A screen stands on a swinging arm that is clamped by a hand lever with an M6 stud. When someone swings the arm, its friction could turn the lever and undo it. A part between the arm and the lever has to prevent this.

Requirements, measured from the stud's axis and the arm's top face:
- The arm's end is 28 mm wide and round. It bears only on a ring from 23 to 28 mm across; inside that it is relieved.
- The lever's foot is 11 mm across and presses with up to 1.9 kN.
- A fixed 5 mm pin stands 8.5 mm from the axis and projects 3 mm above the arm. It must not reach the lever.
- The arm swings through 72 degrees; the part must stay still.
- Yearly need: 100.

The fixed pin is the obvious thing to hold on to, so this is a round washer with a second hole. The 5.4 mm hole lets it drop over the 5 mm pin and allows only a few degrees of turn. The arm then rubs against the washer, not the lever.

Thickness comes from bending. The lever presses near the middle while the arm supports only the outer ring. With 1.9 kN, the section through both holes, 16 mm of metal, sees about 120 N/mm² at 4 mm thick. At 2 mm it would see about 470 N/mm², beyond the yield of annealed 304. Four millimetres also leaves the pin's end 1 mm below the lever.

The outside is 28 mm, matching the arm. The centre hole is 6.6 mm for the stud, with 2.5 mm of metal between the holes. It is a flat laser-cut part in 304, tumbled to take off the edges and passivated.

The part in CadQuery (millimetres):

```python
"""Key washer."""

import cadquery as cq

ARM_W = 28
STOP_PIN_R = 8.5
STOP_SLOT = 5.4
KEY_WASHER_T = 4
CLEARANCE = {3: 3.4, 4: 4.5, 5: 5.5, 6: 6.6}

washer = (
    cq.Workplane("XY")
    .circle(ARM_W / 2)
    .circle(CLEARANCE[6] / 2)
    .pushPoints([(-STOP_PIN_R, 0)])
    .circle(STOP_SLOT / 2)
    .extrude(KEY_WASHER_T)
)

result = washer
```
